A coil of 44 turns of 0.9 mm wire is wound tightly round each of a stator's twelve teeth. Design the piece that caps one end of a tooth, keeps the wire off the iron and stops the coil from spreading. Both ends need one, so 288,000 a year.

Take u from the motor's axis along the tooth, and height from the end of the stack. The tooth is 11 mm wide between u 39.5 and 53.5, with film cuffs 2.8 mm high on both flanks. The stack has a 2 mm hole at u 53.9. The bore in which the rotor turns ends at u 37. Teeth stand 30° apart, and a winding needle needs 2.4 mm between neighbours.

At one end of the motor a circuit board rests on these pieces at height 11.5. Two 1.2 mm terminal pins, 12 mm long and knurled to 1.35 mm at the foot, must stand at u 38.9 and 53.9 and pass through it. The coil's ends are wrapped round them. Temperature: up to 130 °C.

At 288,000 a year this is a moulding, and PA6 with 30% glass stays stiff under tight wire near 130 °C. One shape serves both ends of the stack; at the end without a board the pin holes stay empty.

A saddle 4 mm high lifts the wire over the tooth's edge, with 1.2 mm radii so that the enamel isn't bent sharply. It is 10.9 mm wide, to drop between the film cuffs, and hollow underneath to keep the walls even.

Cheeks 1.3 mm thick hold the coil at both ends. They are 11.5 mm high, so the board rests on them. The inner cheek is 17.2 mm wide and leaves about 3.1 mm to its neighbour for the needle. The outer one has more room and is 20 mm wide.

Each cheek has a 3 mm post, 6.5 mm high, with a press-fit hole 3.5 mm deep for a pin. The hole is 1.19 mm wide, so the pin's knurl bites into the plastic and holds. The cheek is cut away round the pin to make room for the wraps. A peg under the outer post locates the piece in the stack.

The model, in CadQuery:

```python
"""Tooth insulator. Caps the end of the tooth that lies along x, between the cuffs of two liners; the board rests on its cheeks."""

import math
import cadquery as cq

DRAFT_IN = 3
TOOTH_W = 11
SHOE_U = 39.5
YOKE_U = 53.5
SADDLE_H, SADDLE_R, CHEEK_T, CHEEK_H, CHEEK_W, INSULATOR_PLAY = 4, 1.2, 1.3, 11.5, (17.2, 20), 0.05
POST_U, POST_D, POST_H = (38.9, 53.9), 3, 6.5  # a post in each cheek, for a terminal pin
PEG_HOLE, PEG_L = 2, 3  # under the outer post a peg locates the insulator in the stack
PIN_D = 1.2
PIN_SUNK = 3.5
PIN_FIT = 0.01


def slope(angle, length):
    return length * math.tan(math.radians(angle))


def boss(d, top, foot, draft):
    spread = d / 2 + slope(draft, abs(foot - top))
    return (
        cq.Workplane("XZ")
        .polyline([(0, top), (d / 2, top), (spread, foot), (0, foot)])
        .close()
        .revolve(360, (0, 0), (0, 1))
    )


COIL_IN = POST_U[0] + POST_D / 2 + 0.1
COIL_OUT = POST_U[1] - POST_D / 2 - 0.1
CHEEK_U = (SHOE_U - INSULATOR_PLAY - CHEEK_T, YOKE_U + INSULATOR_PLAY)


def saddle_core():
    profile = (
        cq.Sketch()
        .rect(COIL_OUT - COIL_IN - 1, TOOTH_W - 2 * CHEEK_T - 0.5)
        .vertices()
        .fillet(1)
    )
    return (
        cq.Workplane("XY", origin=(sum(POST_U) / 2, 0, 0))
        .placeSketch(profile)
        .extrude(SADDLE_H - CHEEK_T - 0.2, taper=DRAFT_IN)
    )


half = TOOTH_W / 2 - INSULATOR_PLAY
insulator = (
    cq.Workplane("YZ", origin=(POST_U[0], 0, 0))
    .polyline([(-half, 0), (half, 0), (half - 0.05, SADDLE_H), (0.05 - half, SADDLE_H)])
    .close()
    .extrude(POST_U[1] - POST_U[0])
    .edges("|X and >Z")
    .fillet(SADDLE_R)
)
for start, width in zip(CHEEK_U, CHEEK_W):
    cheek = (
        cq.Workplane("XY", origin=(start + CHEEK_T / 2, 0, 0))
        .rect(CHEEK_T, width)
        .extrude(CHEEK_H, taper=0.6)
    )
    insulator = insulator.union(cheek)
for u in POST_U:
    insulator = insulator.cut(boss(POST_D + 1.2, POST_H, CHEEK_H, DRAFT_IN).translate((u, 0, 0)))  # room for the wire round the pin
    insulator = insulator.union(boss(POST_D - 0.15, POST_H, 0, 0.6).translate((u, 0, 0)))

pins = (
    cq.Workplane("XY", origin=(0, 0, POST_H - PIN_SUNK))
    .pushPoints([(u, 0) for u in POST_U])
    .circle((PIN_D - PIN_FIT) / 2)
    .extrude(PIN_SUNK)
)
insulator = (
    insulator.cut(pins)
    .union(boss(PEG_HOLE - 0.3, -PEG_L, 0, 2).translate((POST_U[1], 0, 0)))
    .cut(saddle_core())
)

result = insulator
```
